Design the pin on which one side of an 11.5 t tilting furnace swings through 30°, with 30 kN on each of its two pivots. Along the axis, from the outer face of the outer ear's boss, the pin passes that ear with its bosses (0 to 50 mm), a fixed block (55 to 195 mm) and the inner ear with its boss (200 to 235 mm), all with 70 mm H8 bores; the block holds two bronze bushes, each reaching 60 mm in from one face, which need grease from outside. A keeper plate 20 mm thick lies on the outer boss with its straight edge 27 mm from the axis and must stop the pin from turning or sliding, heat can shift the ears 3 mm along the block, the pin must draw outward, and 40 are made a year.

The pin must turn with the ears, run in the bushes and bring them grease. It is turned from C45, induction-hardened against wear and ground to 69.94 mm, 0.06 mm under the bores.

Taken as a single load midway between the ears, 30 kN over 192 mm gives 1.44 kN·m and about 43 MPa, so bending is no concern. The bushes see 30,000 / (2 x 60 x 70) = 3.6 MPa.

The length of 278 mm leaves 5 mm beyond the inner boss and 38 mm outside the outer one. A slot there, 20.4 mm wide and 8 mm deep, takes the keeper: its flat floor stops rotation and its flanks stop sliding.

The nipple sits in a well 12 mm deep, below the end face, where nothing knocks it off. A 5 mm bore leads the grease to a cross hole 163 mm from that end, midway in the 20 mm gap between the bushes. After a shift of 3 mm it still opens into the gap.

The part in CadQuery (millimetres):

```python
"""Pivot pin. Its outer end is z = 0; the outer boss's outer face, from which the brief counts, lies at z = 38."""

import cadquery as cq

G1_8 = 9.73  # ISO 228 pipe threads
PITCH = {G1_8: 0.907}
CORE = {G1_8: 8.8}
RUN_OUT = 3  # pitches of core hole under a blind thread
BOSS_T = 15
PIVOT_D, PIVOT_OUT, PIVOT_L = 70, 53, 278
KEEPER_T = 20
KEEPER_BITE = 8
PIN_PLAY = 0.06
PIN_CHAMFER = 2
SLOT_PLAY = 0.2
GREASE_D = 5
NIPPLE_WELL_D = 20
NIPPLE_WELL = 12
NIPPLE_THREAD = 7
UPRIGHT_D = 140
UPRIGHT_Y = 40


def greased_pin(d, length, slot, outlet):
    """A pin along z: a keeper's slot at +x, and a grease way from a sunk nipple at z = 0 to the bearing."""
    keeper_slot = (
        cq.Workplane("XY", origin=(d / 2 - KEEPER_BITE, 0, slot - SLOT_PLAY))
        .box(d, 2 * d, KEEPER_T + 2 * SLOT_PLAY, centered=(False, True, False))
    )
    grease_outlet = cq.Workplane("YZ", origin=(0, 0, outlet)).circle((GREASE_D - 1) / 2).extrude(d)
    return (
        cq.Workplane("XY")
        .circle((d - PIN_PLAY) / 2)
        .extrude(length)
        .faces("<Z or >Z")
        .edges()
        .chamfer(PIN_CHAMFER)
        .cut(keeper_slot)
        .faces("<Z")
        .workplane()
        .hole(NIPPLE_WELL_D, NIPPLE_WELL)
        .faces("<Z")
        .workplane()
        .hole(G1_8, NIPPLE_WELL + NIPPLE_THREAD)
        .faces("<Z")
        .workplane()
        .hole(CORE[G1_8], NIPPLE_WELL + NIPPLE_THREAD + RUN_OUT * PITCH[G1_8])
        .faces("<Z")
        .workplane()
        .hole(GREASE_D, outlet + GREASE_D)
        .cut(grease_outlet)
    )


PIVOT_PIN = PIVOT_D, PIVOT_L, PIVOT_OUT - BOSS_T - KEEPER_T, PIVOT_OUT + UPRIGHT_Y + UPRIGHT_D / 2

result = greased_pin(*PIVOT_PIN)
```
